Please design the axle that carries the welding-wire spool on a robot's turning waist. Datum is the inner face of the spool case, z along the axle. The 2.5 mm plastic case wall lies behind it, then a 10 mm steel bracket with three 6.6 mm holes on a 40 mm circle. The axle carries a plastic hub, bore 20.5 and length 102, which turns and thrusts against the axle's inner end. The spool's outer face lies 108 mm from that end of the hub. Against it goes a 3 mm drag disc that must not turn; its bore is 16.4 mm with a flat 6.3 from the centre. A spring of 17 mm inside diameter, 20 long when pressed, pushes the disc with 170 N and is held by a washer and an M8 screw. The lid's inner wall is at z 153. A full spool weighs 16 kg and pulls sideways with up to 210 N as the waist swings. 300 a year.

Everything here is round about one axis except a flat and three threads, so I turn it from C45 bar and zinc plate it. A flange 60 mm across and 11 thick clamps the case wall against the bracket. Three M6 threads run right through it, and its face takes the hub's thrust.

The journal is 20 mm, which leaves the hub 0.5 of play. The spool's middle hangs 56.5 mm from the flange, so the root sees 210 × 56.5 / (π × 20³ / 32) = 15 MPa. The journal ends at z 112, 1 mm short of the hub's end.

From there the diameter drops to 16, to pass through the disc and the spring. A flat milled 6 mm from the centre, from z 114 outward, keeps the disc from turning with the spool. The end stands at z 142: flange 11, spool face 108, disc 3 and spring 20. Washer and screw head add 10, which stays 1 mm inside the lid. The end has an M8 thread, 20 deep.

The part in CadQuery (millimetres):

```python
"""Spool spindle."""

import cadquery as cq

PITCH = {3: 0.5, 4: 0.7, 5: 0.8, 6: 1.0, 8: 1.25, 10: 1.5, 12: 1.75, 16: 2.0}
TAP_DRILL = {3: 2.5, 4: 3.3, 5: 4.2, 6: 5.0, 8: 6.8, 10: 8.5, 12: 10.2, 16: 14.0}


def turned(profile):
    """The solid of revolution of (diameter, coordinate) corners about the Z axis."""
    corners = [(d / 2, z) for d, z in profile]
    return cq.Workplane("XZ").polyline(corners).close().revolve(360, (0, 0), (0, 1))


def tapped(size, depth):
    """The tool for a blind tapped hole that goes down from the origin."""
    d, bottom = TAP_DRILL[size], depth + 3 * PITCH[size]
    return turned([(0, 0), (size, 0), (size, -depth), (d, -depth), (d, -bottom), (0, -bottom - 0.3 * d)])


SPINDLE = [(0, 0), (59, 0), (60, 0.5), (60, 11), (20, 11), (20, 112), (16, 112), (16, 141.5), (15, 142), (0, 142)]
SPINDLE_HOLES = cq.Workplane("XY").polarArray(40 / 2, 90, 360, 3).circle(6 / 2).extrude(11)
SPINDLE_END = tapped(8, 20).translate((0, 0, SPINDLE[-1][1]))
SPINDLE_FLAT, FLAT_START = 6, 114  # keeps the drag disc from turning

spindle = (
    turned(SPINDLE)
    .cut(cq.Workplane("XY", origin=(SPINDLE_FLAT, 0, FLAT_START)).box(20, 40, 40, centered=(False, True, False)))
    .cut(SPINDLE_HOLES)
    .cut(SPINDLE_END)
)

result = spindle
```
